Two driven wheels carry and push a robotic mower over wet grass, on slopes of up to 40 %. This part is the wheel's running surface. The rim under it is glass-filled polypropylene, 44 mm wide. Its diameter is 197.4 mm at the outer edge, 198 mm at 12 mm from that edge and 196.8 mm at the inner edge. The mower's arch leaves a radius of 120 mm round the axle. Each wheel carries about 40 N on the level and pushes with up to 27 N at 0.4 m/s. Sun, mud and fertiliser are normal. With two on each mower, 40,000 are needed a year.

Smooth rubber slips on wet grass, so the tyre needs cleats that reach through it. I mould it in TPE straight onto the rim. A grade made for polypropylene bonds there, with no glue and no fitting.

The band is 4 mm thick in the middle. Two rows of twenty cleats stand 9 mm above it, to a radius of 112 mm, which leaves 8 mm to the arch. The rows are staggered by half a pitch, so a cleat meets the ground every 18 mm and the wheel rolls more evenly.

Each cleat is about 21 mm long, 7 mm thick at its foot and 3 mm at its tip. If one takes the whole push, its foot sees 27 × 9 / (21 × 6.7² / 6) = 1.5 MPa. The cleats get thinner from the middle of the tread to its edges, so a mould parted in the middle opens freely.

The model, in CadQuery:

```python
"""Tyre, built about the axle as z, which points outward from the middle of the mower. The rim's inner edge is at z = 149, its outer edge at z = 193."""

import cadquery as cq

WHEEL_R, TYRE_R, RIM_R, TREAD_X, TEETH = 112, 103, 99, (149, 193), 20
WEB_X = 181

MID_TREAD = sum(TREAD_X) / 2


def rim_profile():
    inner, outer = TREAD_X
    return [(RIM_R - 0.6, inner), (RIM_R, WEB_X), (RIM_R - 0.3, outer)]


def tooth(x):
    """A cleat from the middle of the tread out to one edge."""
    outline = lambda less: [(TYRE_R - 2, -4 + less), (WHEEL_R - less, -1.6 + less), (WHEEL_R - less, 1.6 - less), (TYRE_R - 2, 4 - less)]
    return (
        cq.Workplane("XY", origin=(0, 0, MID_TREAD))
        .polyline(outline(0.02)).close()
        .workplane(offset=x - MID_TREAD)
        .polyline(outline(0.4)).close()
        .loft(ruled=True)
    )


inner, outer = TREAD_X
tyre = (
    cq.Workplane("XZ")
    .polyline([*rim_profile(), (TYRE_R - 1.5, outer), (TYRE_R - 0.5, outer - 1.5), (TYRE_R, MID_TREAD), (TYRE_R - 0.5, inner + 1.5), (TYRE_R - 1.5, inner)])
    .close()
    .revolve(360, (0, 0), (0, 1))
)
outer_tooth, inner_tooth = tooth(outer - 1), tooth(inner + 1)
for k in range(TEETH):
    tyre = tyre.union(outer_tooth.rotate((0, 0, 0), (0, 0, 1), 360 / TEETH * k))
    tyre = tyre.union(inner_tooth.rotate((0, 0, 0), (0, 0, 1), 360 / TEETH * (k + 0.5)))

result = tyre
```
